This door closes an 840 x 620 mm opening in the front of an indoor electrical cabinet, flush with the panel around it, and swings 180 degrees; 40 are needed a year. From the opening's middle, with x toward the hinges and z up, it meets two hinges with M5 studs at x 406, z ±220 ±12.5 mm, a quarter-turn lock with an M22 body at x -355, z 0, a coded interlock magnet on two M4 screws at x -386, z 60 ±11, and an M6 earth stud, welded inside at x 350, z -90. Frame posts, with inner edges at x ±404, stand 20 mm behind the panel's outer face; a generator behind z -307 to -174 and x ±241 draws in up to 200 m³ of air an hour, and fingers must be kept out.

The door is a shallow pan, laser-cut and folded from 1.5 mm DC01 sheet. At 834 x 614 mm it leaves a 3 mm gap all round.

All four edges are folded back to a depth of 20 mm. That stiffens the thin sheet, and the side flanges meet the posts just as the door comes flush, so no separate stop is needed.

Forty slots, 80 x 6 mm, lie in front of the generator. Together they open 189 cm², so 200 m³ an hour enters at about 3 m/s (0.056 m³/s / 0.0189 m²). A finger doesn't pass a 6 mm slot.

The door weighs about 6.4 kg. With hinges 440 mm apart, its weight pulls on the upper one with some 60 N (63 N x 418 / 440), which two M5 studs carry easily. Their holes are 5.5 mm, the lock's is 22.5 mm and the magnet's are 4.5 mm. Powder coating follows the welding of the earth stud, so the weld is made on bare steel. The stud's thread and the face under its cable lug are masked for the coating, because powder there would jam the nut and insulate the door from its earth lead.

The model, in build123d:

```python
"""Service door."""

from build123d import *

X, Y, Z = Vector(1, 0, 0), Vector(0, 1, 0), Vector(0, 0, 1)
ORIGIN = (0, 0, 0)
BOTH = (-1, 1)
CLEAR = {3: 3.4, 4: 4.5, 5: 5.5, 6: 6.6, 8: 9}
SKIN = 1.5
SKIN_BEND = 1
VENT_SLOT, VENT_PITCH = (80, 6), (100, 14)
ACCESS_W, ACCESS_H, ACCESS_Z, ACCESS_GAP = 840, 620, 460, 3  # service door opening
BUTT_X = (ACCESS_W - ACCESS_GAP) / 2
BUTT_Z = 220
BUTT_STUD = 12.5
CAM_LOCK_X = -355
ACCESS_SWITCH = (-386, 520)
FRAME_INSET = 20
SWITCH_HOLES = 22


def at(point, z=Z, x=None):
    """The place at a point whose z axis runs along z."""
    z = Vector(z)
    x = x if x is not None else Y if abs(z.X) > 0.999 else -X if z.Y > 0.999 else X
    return Plane(origin=point, x_dir=x, z_dir=z).location


def block(a, b, mode=Mode.ADD):
    """A box between two opposite corners."""
    a, b = Vector(a), Vector(b)
    with Locations((a + b) / 2):
        Box(*(abs(size) for size in b - a), mode=mode)


def boss(d, places, way, length, mode=Mode.ADD):
    with Locations(*[at(place, way) for place in places]):
        Cylinder(d / 2, length, align=(Align.CENTER, Align.CENTER, Align.MIN), mode=mode)


def drill(d, places, way, depth):
    boss(d, places, way, depth, Mode.SUBTRACT)


def vents(plane, columns, rows, depth):
    with BuildSketch(plane) as slots:
        with GridLocations(*VENT_PITCH, columns, rows):
            SlotOverall(*VENT_SLOT)
    extrude(slots.sketch, depth, both=True, mode=Mode.SUBTRACT)


def flange(start, end, out, up, height, t, r):
    """A bend and its leg. start to end is the tangent line on the outer face, which runs toward out; the leg rises toward up."""
    start, end, outer = Vector(start), Vector(end), r + t
    with BuildSketch(Plane(origin=start, x_dir=out, z_dir=out.cross(up))) as section:
        with BuildLine():
            CenterArc((0, outer), outer, -90, 90)
            Polyline((outer, outer), (outer, height), (r, height), (r, outer))
            CenterArc((0, outer), r, -90, 90)
            Line((0, t), (0, 0))
        make_face()
    extrude(section.sketch, (end - start).length, dir=(end - start).normalized())


def folded(u, span_u, v, span_v, up, legs, t=SKIN, r=SKIN_BEND, base=ORIGIN):
    """A sheet with outside sizes span_u and span_v, and legs toward up at (low u, high u, low v, high v)."""
    base = Vector(base)
    u0, u1, v0, v1 = (edge + inward * (r + t) * bool(leg) for edge, inward, leg in zip((*span_u, *span_v), (1, -1, 1, -1), legs))
    a, b, c, d = (base + u * p + v * q for p, q in ((u0, v0), (u1, v0), (u1, v1), (u0, v1)))
    block(a, c + up * t)
    for leg, (start, end, out) in zip(legs, ((a, d, -u), (b, c, u), (a, b, -v), (d, c, v))):
        if leg:
            flange(start, end, out, up, leg, t, r)


BUTT_STUDS_Z = [hinge * BUTT_Z + stud * BUTT_STUD for hinge in BOTH for stud in BOTH]

x, z = ACCESS_W / 2 - ACCESS_GAP, ACCESS_H / 2 - ACCESS_GAP
with BuildPart() as door:
    folded(X, (-x, x), Z, (-z, z), -Y, [FRAME_INSET] * 4)
    vents(Plane.XZ.shift_origin((0, 0, -225)), 5, 8, SKIN)
    drill(CLEAR[5], [(BUTT_X - BUTT_STUD, 0, stud) for stud in BUTT_STUDS_Z], -Y, SKIN)
    drill(22.5, [(CAM_LOCK_X, 0, 0)], -Y, SKIN)
    drill(CLEAR[4], [(ACCESS_SWITCH[0], 0, ACCESS_SWITCH[1] - ACCESS_Z + side * SWITCH_HOLES / 2) for side in BOTH], -Y, SKIN)

result = door.part
```
